- Two safety scanners stand on this piece, inside the bumper of an autonomous pallet truck.
- Datum: steering axis, x toward the forks.
- Scanners: 0.7 kg each, at x -222, y ±190, turned 10° outward. Each has four M5 threads in its underside at 60 x 70 mm and must stand 97 mm above the floor.
- Outside: the bumper wall's inner face, a bow of radius 1197 about (893, 0), with corners of radius 187 about (-91, ±230).
- Inside: the truck frame's skirt, a bow of radius 900 about (724, 0), with corners of radius 130 about (-18, ±206). The finished bumper slides over the skirt from the front.
- A rubber edge on the wall, 45 to 95 mm above the floor, takes the knocks.
- 600 needed a year.

The scanners weigh little, so knocks decide this piece. It lies level with the top of the rubber edge and fills the space between bumper wall and skirt, where it works as a flat brace.

I cut it from 4.8 mm mild steel plate. The outer edge follows the wall and is welded to it. The inner edge follows the skirt with a gap of 1.5 mm. That gap lets the bumper slide on, and a hard knock closes it, so the push goes into the frame and not into the wall alone.

The plate is a U that runs round both corners and ends at x -50. Eight 5.5 mm holes take the scanners' screws from below, and their pattern sets the 10° turn, so no separate brackets are needed. There are no bends or threads: the laser finishes the piece.

The part in OpenSCAD (millimetres):

```openscad
// Bumper shelf. The lower tier, on which the scanners stand.

$fn = 96;

T3 = 3.04;
T5 = 4.76;
T10 = 9.53;
CLEAR_5 = 5.5;  // clearance hole
SIDES = [-1, 1];  // near, far
// Plan outlines: front, bow radius, bow half angle, corner radius, splay
NOSE_PLAN = [-176, 900, 14, 130, 3];
BUMPER_PLAN = [-307, 1200, 12, 190, 0];
PLAN_FLAT = 20;  // straight between bow and corner
WALL_X = 190;
WALL_BACK = WALL_X + T10;
SHELF_Z = 92;
TAB_X = 0;
TAB = 50;
SCANNER_AT = [-222, 190];
SCANNER_HOLES = [60, 70];
ARC_STEP = 0.5;  // degrees per facet of the plan outlines
eps = 0.1;

function polar(radius, degrees) = radius * [cos(degrees), sin(degrees)];

function arc(centre, radius, start, end) =
    let (n = ceil((end - start) / ARC_STEP))
    [for (i = [0:n]) centre + polar(radius, start + (end - start) * i / n)];

function corner_centre(shape) =
    [shape[0] + shape[1], 0]
    + polar(shape[1] - shape[3], 180 - shape[2])
    + polar(PLAN_FLAT, 90 - shape[2]);

// Half the width of a plan outline at x, on its straight side.
function side_y(x, shape) =
    let (start = corner_centre(shape) + polar(shape[3], 90 + shape[4]))
    start.y + (x - start.x) * tan(shape[4]);

// Bow, corners and sides of a plan outline, grown all round, from the far side's end to the near side's.
module plan(shape, grow, rear) {
    front = shape[0];
    bow = shape[1];
    angle = shape[2];
    corner = shape[3];
    splay = shape[4];
    centre = corner_centre(shape);
    end = [rear, side_y(rear, shape)] + polar(grow, 90 + splay);

    polygon(concat(
        [end],
        arc(centre, corner + grow, 90 + splay, 180 - angle),
        arc([front + bow, 0], bow + grow, 180 - angle, 180 + angle),
        arc([centre.x, -centre.y], corner + grow, 180 + angle, 270 - splay),
        [[end.x, -end.y]]
    ));
}

module grid(dx, dy) {
    for (sx = [-1, 1], sy = [-1, 1])
        translate([sx * dx / 2, sy * dy / 2, 0])
            children();
}

module scanners() {
    for (s = SIDES)
        translate([SCANNER_AT.x, s * SCANNER_AT.y, SHELF_Z])
            rotate([0, 0, -s * 10])
                children();
}

module shelf() {
    difference() {
        translate([0, 0, SHELF_Z])
            linear_extrude(height = T5)
                difference() {
                    plan(BUMPER_PLAN, -T3, TAB_X - TAB);
                    plan(NOSE_PLAN, 1.5, WALL_BACK);
                }
        scanners()
            grid(SCANNER_HOLES.x, SCANNER_HOLES.y)
                translate([0, 0, -eps])
                    cylinder(h = T5 + 2 * eps, d = CLEAR_5);
    }
}

shelf();
```
